A small robot arm is bolted to this part, which is bolted to a machine frame, upright or hanging. Datum: the arm's waist axis, on the face that the arm stands on.

- Arm's foot: 160 mm square, with four M8 screws at x ±67.5, y ±67.5. They reach 14 mm below the datum face.
- The foot is located by two pins with 6 mm heads at (-53, -74) and (53, 74).
- Frame: four M8 cap screws at x ±108, y -83 and 110, put in from the arm's side. Their heads may not stand proud.
- Spare holes for M8 at x ±67.5, y -94 and 113, and one for a 6 mm pin at (53, 118).
- Room on the frame: 300 by 300 mm.
- Load: 740 N m of overturning in a crash, 217 N m in normal work.
- Dry indoor air. 500 a year.

The plate has to give the arm strong threads and a flat seat, so I make it from 15 mm S235. The foot screws get 14 mm of thread in steel, well over their own diameter. In a crash the two far screws carry about 740 / (2 × 0.1475) = 2.5 kN each, which is little for an M8.

The frame screws sit in counterbores 15 mm wide and 8.5 mm deep. That hides an 8 mm head and leaves 6.5 mm of steel under it. A knurled M8 head can be 13.27 mm wide, so a 13.5 mm counterbore would leave it 0.1 mm a side, and a frame thread that is 0.2 mm out of place would jam the head. At 15 mm the head has nearly 0.9 mm a side, more than the 0.25 mm that the screw can shift in its 8.5 mm hole.

The outline is 270 by 260 mm with 9 mm clipped corners, and is centred on the frame screws. It is laser-cut from 18 mm plate, and both faces are milled down to 15 mm and flat within 0.1 mm, since rolled plate is not flat enough for the arm's foot. The holes are then drilled, reamed and tapped in a jig, and the counterbores are milled. One locating hole is 6 mm. The other is 5 mm, for a stepped pin whose shoulder rests on the plate, so the pin can't sink through. Edges are broken by 0.5 mm, and the plate is painted with threads and fits masked. The foot's seat, the underside and the counterbores are masked too, because paint creeps under load and screws that clamp so short a length would lose their grip.

The part in FreeCAD (millimetres):

```python
"""Mounting plate."""

import FreeCAD as App
import Part
from FreeCAD import Vector


def grid(us, vs):
    return tuple((u, v) for u in us for v in vs)


def pair(half, middle=0):
    return middle - half, middle + half


def symmetric(*right):
    """Corners of an outline from those of its right half, listed upward."""
    return (*right, *((-u, *rest) for u, *rest in reversed(right) if u))


PLATE_X, PLATE_Y, PLATE_OFFSET, PLATE_CLIP = 270, 260, 13.5, 9
PLATE_T, PLATE_EDGE = 15, 0.5
PLATE_CORNER_HOLES = grid(pair(108), pair(96.5, PLATE_OFFSET))
PLATE_SPARE_HOLES = grid(pair(67.5), pair(103.5, 9.5))
PLATE_PIN_HOLE = (53, 118)
FOOT_BOLTS = 135
BASE_BOLTS_D = 8
BASE_BOLTS = grid(pair(FOOT_BOLTS / 2), pair(FOOT_BOLTS / 2))
BASE_PINS_D = 6
BASE_PINS = ((-53, -74), (53, 74))  # a round pin and a diamond pin
DIAMOND_SHANK = 5  # where one of its holes runs through, a diamond pin is stepped, and its shoulder shuts it in


def posts(spots, d, a, b):
    return [Part.makeCylinder(d / 2, abs(b - a), Vector(u, v, min(a, b))) for u, v in spots]


def holes(shape, spots, d, a, b):
    return shape.cut(posts(spots, d, a, b))


def mounting_plate_blank():
    x, (front, back) = PLATE_X / 2, pair(PLATE_Y / 2, PLATE_OFFSET)
    corners = symmetric((x - PLATE_CLIP, front), (x, front + PLATE_CLIP), (x, back - PLATE_CLIP), (x - PLATE_CLIP, back))
    points = [Vector(u, v, -PLATE_T) for u, v in corners]
    return Part.Face(Part.makePolygon(points + points[:1])).extrude(Vector(0, 0, PLATE_T))


plate = mounting_plate_blank()
level_edges = [e for e in plate.Edges if abs(e.Vertexes[0].Z - e.Vertexes[-1].Z) < 1e-6]
plate = plate.makeChamfer(PLATE_EDGE, level_edges)
plate = holes(plate, PLATE_CORNER_HOLES + PLATE_SPARE_HOLES, 8.5, -PLATE_T, 0)
plate = holes(plate, PLATE_CORNER_HOLES, 15, -8.5, 0)  # a knurled M8 head can be 13.27 mm wide
plate = holes(plate, [PLATE_PIN_HOLE], BASE_PINS_D, -PLATE_T, 0)
plate = holes(plate, BASE_BOLTS, BASE_BOLTS_D, -PLATE_T, 0)
for pin, d in zip(BASE_PINS, (BASE_PINS_D, DIAMOND_SHANK)):
    plate = holes(plate, [pin], d, -PLATE_T, 0)

result = plate
Part.show(result)
```
